Needed: a layer that keeps 143 loose valve balls in the underside of a vacuum lifter's valve plate while air passes upward round them.

- Datum: plate centre, mm. The plate is 291.6 x 341.6 with R6 corners.
- Ball bores: 6.6 wide, 11 x 13 at 25 pitch, 11 along x. Balls: 6 mm, 0.1 g each.
- A ball at rest must not shut off the air from its cell, and must not touch the dust mesh that lies directly under this layer.
- Foam with a 15 mm cell under each bore lies below the mesh.
- This layer is glued to the plate's underside. The mesh is glued to this layer, and the foam to the mesh, so both hang from it.
- The plate's M4 countersunk screws, in 9.2 countersinks, are fitted from below after this layer is on: (±37.5, ±112.5; ±165) and (±140; ±50, ±150).
- The surroundings are dusty and the air is dry.
- 100 a year.

A ball on a round hole would plug it, so each opening is a clover of three leaves. The leaves are 2.4 wide and reach 3.5 from the centre. The ball rests on the three cusps between them, 1.39 from the centre, and air flows up through the leaves, whose tips lie outside the ball's contact.

The ball dips 0.34 into the opening. A film of 0.5 therefore keeps it 0.16 clear of the mesh. Over a bore the load is only 1 mN a ball, and the weight of mesh and foam is spread over the glued face, so thin PET is strong enough, and the sheet is cut flat with all 143 clovers in one run.

The outline is that of the plate, so the film lines up by its edges. Sixteen holes of 9.5 let the screws and their heads pass; they clear the 9.2 countersinks by 0.15 all round. No screw holds the film, then; glue does. It is rolled onto the plate's face, not onto the film, which so stays dry where the balls rest.

The model, in CadQuery:

```python
"""Retainer film."""

import math

import cadquery as cq

PAD_W, PAD_L = 300, 350
FILM_T = 0.5
CELL_PITCH = 25
CELL_COLUMNS = 11
CELL_ROWS = 13
CLOVER_LEAVES, CLOVER_W, CLOVER_REACH = 3, 2.4, 3.5
ACCESS_D = 9.5  # the plate's screws pass through film and mesh
PLATE_PLAY = 0.2
OUTER_WALL = 4
INSIDE_R = 6
RIM_SCREW_INSET, RIM_PITCH_X, RIM_PITCH_Y, RIM_SCREWS_A_SIDE = 10, 75, 100, 4
RECESS_W, RECESS_L = PAD_W - 2 * OUTER_WALL, PAD_L - 2 * OUTER_WALL
CELLS = [((i - (CELL_COLUMNS - 1) / 2) * CELL_PITCH, (j - (CELL_ROWS - 1) / 2) * CELL_PITCH) for j in range(CELL_ROWS) for i in range(CELL_COLUMNS)]
RIM_X, RIM_Y = PAD_W / 2 - RIM_SCREW_INSET, PAD_L / 2 - RIM_SCREW_INSET
ALONG_RIM = [i - (RIM_SCREWS_A_SIDE - 1) / 2 for i in range(RIM_SCREWS_A_SIDE)]
RIM_SCREWS = [(i * RIM_PITCH_X, -RIM_Y) for i in ALONG_RIM] + [(RIM_X, i * RIM_PITCH_Y) for i in ALONG_RIM]
PLATE_SCREWS = RIM_SCREWS + [(-x, -y) for x, y in RIM_SCREWS]


def clover():
    """An opening on whose cusps a ball rests while the air passes."""
    r = CLOVER_W / 2
    tip = CLOVER_REACH - r
    cusp = r / math.tan(math.pi / CLOVER_LEAVES)

    def turned(x, y, leaf):
        a = 2 * math.pi * leaf / CLOVER_LEAVES
        return (x * math.cos(a) - y * math.sin(a), x * math.sin(a) + y * math.cos(a))

    opening = cq.Workplane("XY").moveTo(*turned(cusp, -r, 0))
    for leaf in range(CLOVER_LEAVES):
        opening = (
            opening.lineTo(*turned(tip, -r, leaf))
            .threePointArc(turned(CLOVER_REACH, 0, leaf), turned(tip, r, leaf))
        )
        if leaf < CLOVER_LEAVES - 1:
            opening = opening.lineTo(*turned(cusp, r, leaf))
    return opening.close().val()


opening = clover()

film = (
    cq.Workplane("XY")
    .rect(RECESS_W - 2 * PLATE_PLAY, RECESS_L - 2 * PLATE_PLAY)
    .extrude(FILM_T)
    .edges("|Z")
    .fillet(INSIDE_R)
)
film = film.pushPoints(CELLS).eachpoint(lambda loc: opening.moved(loc), True).cutBlind(FILM_T)
film = film.pushPoints(PLATE_SCREWS).circle(ACCESS_D / 2).cutBlind(FILM_T)

result = film
```
